- Stiffens a thin comb that forms the sample wells in a gel, and sets how deep its teeth reach.
- Comb: 1 mm PVC sheet, 154 wide, with two 3 mm holes at x = ±70. Its tooth tips lie 33.5 below the holes and must end 25 below the glass notch's edge.
- Notch: 160 wide and 22 deep, in glass 4 thick, with inside corners of 4 radius. The comb hangs just behind this glass, and the spine has to sit within the notch.
- Turned over, the comb hangs from the top edge of a second plate, 22 above the notch's edge. The other end of the comb, 23.5 from the holes, must then clear the notch's edge by at least 5.
- Pulled out by hand against 2 to 5 N of suction.
- Gel solution, water, mild detergent. 3,000 a year.

The comb's holes have to sit 33.5 - 25 = 8.5 above the notch's edge, so the spine is a strip 17 wide with the holes on its centre line, and its lower edge rests on the glass. The other edge is also 8.5 away. Turned over, the comb's end hangs 23.5 - 8.5 = 15 down and clears the notch by 7.

At 158 long it has 1 mm each side in the notch, and its lower corners are rounded to 4 like the glass. It is 3 thick, inside the 4 mm plate.

ABS is moulded with a flat back, which is bonded to the comb. Two pegs locate it while the bond sets, a round one of 2.9 mm and a narrow one. They are 0.8 long, so they stay below the far face of the 1 mm sheet and can't scrape the glass. The front has 2° of draft and two shallow grooves.

Two round pegs wouldn't always enter both holes. They are 140 apart and their play would allow an error of only ±0.1 in that, while moulded ABS strays by about ±0.2 over such a length. So the peg at x = 70 is only 1 wide along the comb, with round ends, and still 2.9 high. It can shift by √(1² - 0.95²) = 0.31 either way before its ends touch the hole. With the round peg's 0.05 that allows ±0.36, and the pegs still set the height at both ends.

The part in OpenSCAD (millimetres):

```openscad
// Spine. It stiffens the comb, lies on the notch and sets the wells' depth.

$fn = 96;

PLATE = 200;
SPACER_W = 20;
GEL = 1;
GEL_W = PLATE - 2 * SPACER_W;
BOND = 0.05;  // the pegs' play in the comb's holes, on the radius
SPINE_L = GEL_W - 2;
SPINE_W = 17;
SPINE_T = 3;
PEG_X = 70;  // two pegs locate the spine on the comb
PEG_D = 3;
PEG_W = 1;  // width of the narrow peg, which takes up the error in the pegs' distance
eps = 0.01;

// Quarter of a cone, drafted by 2 degrees, in the +x +y quadrant
module corner(r) {
    rotate_extrude(angle = 90)
        polygon([[0, 0], [r, 0], [r - SPINE_T * tan(2), SPINE_T], [0, SPINE_T]]);
}

module strip() {
    hull()
        for (m = [0, 1])
            mirror([m, 0, 0]) {
                translate([SPINE_L / 2 - 4, -SPINE_W / 2 + 4, 0])
                    rotate(-90)
                        corner(4);
                translate([SPINE_L / 2 - 10, SPINE_W / 2 - 10, 0])
                    corner(10);
            }
}

// Slot that narrows by 5 degrees from its mouth at z = 0 to its floor
module groove(length, width, depth) {
    hull()
        for (x = [-1, 1])
            translate([x * (length - width) / 2, 0, -depth])
                cylinder(h = depth + eps,
                         r1 = width / 2 - depth * tan(5),
                         r2 = width / 2 + eps * tan(5));
}

module spine() {
    difference() {
        strip();
        for (y = [-3, 3])  // grooves
            translate([0, y, SPINE_T])
                groove(SPINE_L - 2 * SPINE_W, 3, 0.6);
    }
    translate([-PEG_X, 0, -(GEL - 0.2)])
        cylinder(h = GEL - 0.2 + eps, r = PEG_D / 2 - BOND);
    hull()  // narrow peg, as high as the round one
        for (y = [-1, 1])
            translate([PEG_X, y * (PEG_D / 2 - BOND - PEG_W / 2), -(GEL - 0.2)])
                cylinder(h = GEL - 0.2 + eps, r = PEG_W / 2);
}

spine();
```
